In our small camera ball, an imager's steel plate is screwed flat onto a circuit board that has live copper under it. Varnish alone won't stay whole under a clamped steel edge, so we need something to keep the two apart.

The plate is 26 mm across and 1 mm thick, with one flat 9.5 mm from its centre. Its flex tail leaves at that flat and enters a socket level, 0.7 mm above the board. The socket's face is 15.3 mm from the centre. Two 2.2 mm screws, 20 mm apart on the line parallel to the flat, pass through board and plate.

The plate must stay parallel to the board, because the lens stands on it. Supply is 3.7 V, and landings reach 800 g. Make 10,000 a year.

At 3.7 V any sound film insulates, so toughness under the plate's edge and even thickness matter more. PET film of 0.25 mm gives both and is cheaply cut with a steel-rule die. It lifts the plate's middle to 0.75 mm above the board, so the tail leaves it almost level with the socket's slot.

The outline is a 27 mm square with 11 mm corners. Except at the notches, it stands out at least 0.5 mm beyond the round plate, and it stays clear of the socket.

Two notches, 3 mm wide, clear the screws by 0.4 mm. I leave them open to the edge: closed holes would leave a web of only 2 mm and small slugs to pick out of the die. The board must keep its copper out of the notches. The shape is the same when turned by 180° or flipped, so it can't be fitted the wrong way round.

The model, in CadQuery:

```python
"""Imager shim."""

import cadquery as cq

HOLDER_SPAN = 20
SHIM, SHIM_SIDE, SHIM_CORNER, SHIM_NOTCH, SHIM_NOTCH_CORNER = 0.25, 27, 11, 3, 1  # film that parts the small imager's plate from the board's copper

notch = (
    cq.Workplane("XY")
    .box(SHIM_SIDE, SHIM_NOTCH, SHIM, centered=(False, True, False))
    .edges("|Z")
    .fillet(SHIM_NOTCH_CORNER)
    .translate(((HOLDER_SPAN - SHIM_NOTCH) / 2, 0, 0))
)

result = (
    cq.Workplane("XY")
    .box(SHIM_SIDE, SHIM_SIDE, SHIM, centered=(True, True, False))
    .edges("|Z")
    .fillet(SHIM_CORNER)
    .cut(notch)
    .cut(notch.mirror("YZ"))
)
```
